Two cables of a sliding window come in from left and right, turn down over a pair of pulleys and hold one counterweight; the pair must be able to shift 30 mm to either side and be clamped there, so that both cables pull alike. From the middle between the pulleys, the 10 mm PP roof that carries the part lies 35 mm below, with a cable slot that ends 5 mm behind the pulleys' plane and a rear edge at 40 mm; under the roof, the counterweight's guides leave no access within 72 mm of the middle. The pulleys' sleeves end in flat faces 6.2 mm behind that plane, with M6 screws 56 mm apart, and load the part with 92 N downward, and 92 N sideways too if one cable breaks; 30 a year are needed, for a room with solvent vapour.

The part is an angle of 2 mm stainless 304, laser-cut and bent once. Its upright stands against the sleeves' ends, 1.2 mm behind the roof's cable slot, and its 30 mm foot points backward and stops about 4 mm short of the roof's edge.

A level slot of 124 x 6.6 mm takes both M6 screws. They can travel (124 - 6 - 56)/2 = 31 mm each way. Each millimetre shortens one cable's path and lengthens the other's, so the shift levels the window without touching the cable ends.

The guides below decide the width. The foot's screw holes lie 85 mm from the middle, 13 mm outside the guides, where a nut can be reached; that makes the angle 190 mm wide.

At worst, the 33 mm beside one slot end carry everything. The load acts 7.2 mm in front of the sheet's middle: 92 x 7.2 over 33 x 2²/6 = 22 mm³ gives 30 MPa. If one cable breaks, the 92 N sideways have the same lever and twist the strip: 3 x 92 x 7.2/(33 x 2²) = 15 MPa of shear. In the sheet's plane, the downward load lies up to 95 - 33/2 = 78.5 mm from the middle of the nearer strip: 92 x 78.5 over 2 x 33²/6 = 363 mm³ adds 20 MPa. Together that makes √(50² + 3 x 15²) = 56 MPa, far below the 200 MPa or so at which 304 yields.

CAD program (OpenSCAD, mm):

```openscad
// Adjuster bracket. The origin lies on the roof, 35 mm below and 6.2 mm behind the middle between the pulleys; y points backward, z up.

$fn = 96;

CLEAR_5 = 5.5;  // clearance holes by screw size
CLEAR_6 = 6.6;
PULLEY_UP = 35;
BRACKET_T = 2;
BRACKET_W = 190;
FOOT_DEPTH = 30;
BRACKET_H = PULLEY_UP + 18;
ADJUSTER_FEET = [[-85, 19], [85, 19]];
SLOT_L = 124;
eps = 0.01;

module holes(points, d, z0, z1) {
    for (p = points)
        translate([p[0], p[1], z0 - eps])
            cylinder(d = d, h = z1 - z0 + 2 * eps);
}

function arc(c, r, a0, a1, n = 24) =
    [for (i = [0 : n]) let (a = a0 + (a1 - a0) * i / n) [c + r * cos(a), c + r * sin(a)]];

// An angle of thickness t, bent at inside radius r.
module bent(depth, height, t, r, width) {
    rotate([90, 0, 90])
        linear_extrude(width, center = true)
            polygon(concat(
                [[depth, 0], [depth, t]],
                arc(r + t, r, 270, 180),
                [[t, height], [0, height]],
                arc(r + t, r + t, 180, 270)
            ));
}

module slot(length, d) {
    hull()
        for (side = [-1, 1])
            translate([side * (length - d) / 2, 0])
                circle(d = d);
}

difference() {
    bent(FOOT_DEPTH, BRACKET_H, BRACKET_T, BRACKET_T, BRACKET_W);
    holes(ADJUSTER_FEET, CLEAR_5, 0, BRACKET_T);
    // the pulley pair slides here until both cables pull alike
    translate([0, BRACKET_T + eps, PULLEY_UP])
        rotate([90, 0, 0])
            linear_extrude(BRACKET_T + 2 * eps)
                slot(SLOT_L, CLEAR_6);
}
```
